- Sets the distance between the inner rings of two tapered roller bearings, 65 × 100 × 23 mm, in a robot's rocking lever. That distance sets their preload.
- Datum: the inner face of one outer ring. The outer rings stand against a web 8 mm thick with a 90 mm bore, and the inner rings are nominally 8 mm apart too.
- The bearings' cages turn beside the inner rings, outside a diameter of 72 mm.
- The shaft is 65 mm, with a 60 mm threaded end that goes in first and, behind the thread, a 1.5 mm chamfer from 62 to 65 mm. It enters after lever, bearings and this part are together, when nobody can reach in to line the part up.
- A locknut clamps the stack with 25 kN.
- Runs in grease; 400 a year.

A plain ring would do the spacing, but it would drop in the web's bore before the shaft arrives. At 72 mm across in a 90 mm hole it would hang 9 mm low and block the way.

So the spacer has a collar in its middle, 88 mm across and 2 mm thick. It can drop only 1 mm. The shaft's threaded end still passes with 1.5 mm to spare, and the chamfer behind it lifts the spacer onto the full diameter. Once the spacer is faced, the collar stands about 3 mm back from each end, away from the cages, and the ends are 72 mm across for the same reason.

The bore is 65.1 mm, free on the shaft. The ring between it and the 72 mm neck has 743 mm², so 25 kN give 34 MPa, easy for C45.

It is turned from hollow bar. The nominal length is 8 mm, but the tolerances of web and bearings can ask for a few tenths more, and facing only shortens. A spacer turned to 8 mm would then be too short, and the locknut would preload the bearings too hard. So it is turned 9 mm long, with the extra millimetre at one end, and it is faced there to the length measured at assembly.

The model, in build123d:

```python
"""Rocker spacer. Turned over length, it is faced to the length measured at assembly; its collar holds it on centre in the rocker until the shaft is through."""

from build123d import *

MAIN_BEARING = (65, 100, 23)
MAIN_SEAL = (75, 90)
CONE_ABUTMENT, ROCKER_SHOULDER = 72, 8  # what bears on a main cone's small end clears its cage; the web between the rocker's cups
FACING = 1  # left on the upper end, to be faced off at assembly


def turned(*profile):
    """A profile of (radius, z) points, revolved about z."""
    with BuildPart() as body:
        with BuildSketch(Plane.XZ):
            Polygon(*profile, align=None)
        revolve(axis=Axis.Z)
    return body.part


def solid_of(profile, bore=0):
    return turned((bore / 2, profile[0][1]), *profile, (bore / 2, profile[-1][1]))


neck, collar = CONE_ABUTMENT / 2, MAIN_SEAL[1] / 2 - 1

result = solid_of([(neck, 0), (neck, 3), (collar, 3), (collar, ROCKER_SHOULDER - 3), (neck, ROCKER_SHOULDER - 3), (neck, ROCKER_SHOULDER + FACING)], MAIN_BEARING[0] + 0.1)
```
